A forearm band carries removable batteries that the wearer changes with one hand. This is the tray of one battery. Datum: the middle of its dock; x along the arm, z outward.

- Dock: floor at z = 2, from x = -30 to a spring catch at x = 40. Rails leave 29.2 mm between them and end at z = 6.5; above them the battery may be 35 mm wide, up to z = 11.
- Grooves under the rails reach y = ±15.8. They are 2 mm high on the +y side and 2.9 mm on the other.
- The rails are open at x = -11.6 to -3.4 and from 32.4 to the dock's end at 42. The battery drops in there and slides 11 mm toward -x onto its contacts. It must not go in the wrong way round.
- A contact block, 4 x 8 x 4 mm, sits in the end at x = -29.8, centred at z = 5.8.
- Cell: 54 x 26 x 6 mm, 17 g, under a glued lid 1.4 mm thick.
- Sweat, knocks. 300 a year.

Height is short: floor, 6 mm cell and lid must fit in 9 mm. I print the tray in PA12, with a 1.2 mm floor and 1 mm walls beside the cell; the lid stiffens them once it is glued on its ledge.

The lower body is 28.6 mm wide and slides between the rails with 0.3 mm a side. Above them the tray widens to 35 mm and covers the rails. Two lugs on each side stand 1.2 mm out and run under the rails, so the battery can't lift until it has slid back 11 mm.

The lugs are 7 and 10 mm long, and 1.7 mm high on one side and 2.6 mm on the other. Turned round, a 10 mm lug meets the 8.2 mm opening and can't drop in, and from the dock's end the tall ones meet the low groove, so a wrong fit is blocked before the contacts touch.

A shallow groove along each side gives two fingertips a hold. The tray is painted, with the lower body, its lugs and the lid's ledge masked, since paint would spoil the sliding fit, and a lid glued on paint holds no better than the paint does.

The model, in build123d:

```python
"""Battery case."""

from build123d import *

CUT = Mode.SUBTRACT
PRINT_PLAY = 0.3
POD_L, POD_W, POD_H, POD_CORNER = 84, 35, 11, 4
POD_BLOCK, POD_FLOOR, RAIL_H, RAIL_Y = 12, 2, 6.5, 14.6
BATTERY_FROM, BATTERY_TO = -POD_L / 2 + POD_BLOCK + 0.2, POD_L / 2 - 2
BATTERY_LUGS = ((-22, 7), (22, 10))
LUG_HEIGHTS = {1: 2, -1: 2.9}  # by side; with the unequal lengths they key the battery
CELL = (54, 26, 6)
CELL_Z = 3.2
CONTACT, CONTACT_Z = (4, 8, 4), 5.8


def block(x0, x1, y0, y1, z0, z1, mode=Mode.ADD):
    with Locations(((x0 + x1) / 2, (y0 + y1) / 2, (z0 + z1) / 2)):
        Box(abs(x1 - x0), abs(y1 - y0), abs(z1 - z0), mode=mode)


def outline(corners):
    """A face from corners (u, v) or (u, v, radius)."""
    face = Face(Wire.make_polygon([c[:2] for c in corners]))
    for u, v, radius in (c for c in corners if len(c) > 2):
        face = face.fillet_2d(radius, [face.vertices().sort_by_distance((u, v, 0))[0]])
    return face if face.normal_at().Z > 0 else -face


def contact_window(x):
    half, sill = (CONTACT[1] + PRINT_PLAY) / 2, CONTACT_Z - CONTACT[2] / 2
    block(x, x + CONTACT[0], -half, half, sill, sill + CONTACT[2] + PRINT_PLAY, CUT)


def battery_outline(more=0):
    half = POD_W / 2 + more
    return outline([(BATTERY_FROM - more, -half, 0.5), (BATTERY_TO + more, -half, POD_CORNER + more), (BATTERY_TO + more, half, POD_CORNER + more), (BATTERY_FROM - more, half, 0.5)])


ledge = POD_H - 1.4
with BuildPart() as part:
    extrude(Pos(Z=RAIL_H + PRINT_PLAY) * battery_outline(), POD_H - RAIL_H - PRINT_PLAY - 0.4)
    chamfer([e for e in part.edges().group_by(Axis.Z)[-1]], 0.4)
    block(BATTERY_FROM, BATTERY_TO, PRINT_PLAY - RAIL_Y, RAIL_Y - PRINT_PLAY, POD_FLOOR, RAIL_H + PRINT_PLAY)
    for x, length in BATTERY_LUGS:
        for sign, height in LUG_HEIGHTS.items():
            block(x, x + length, 0, sign * (RAIL_Y + 0.9), POD_FLOOR, POD_FLOOR + height - PRINT_PLAY)
    block(BATTERY_FROM + CONTACT[0], BATTERY_TO - 2.5, -CELL[1] / 2 - 0.3, CELL[1] / 2 + 0.3, CELL_Z, POD_H, CUT)
    extrude(Pos(Z=ledge) * battery_outline(-1.4), 2, mode=CUT)
    contact_window(BATTERY_FROM)
    for sign in (1, -1):  # finger grooves
        block(BATTERY_FROM + 8, BATTERY_TO - 7, sign * (POD_W / 2 - 0.9), sign * POD_W, RAIL_H, RAIL_H + 1.5, CUT)

result = part.part
```
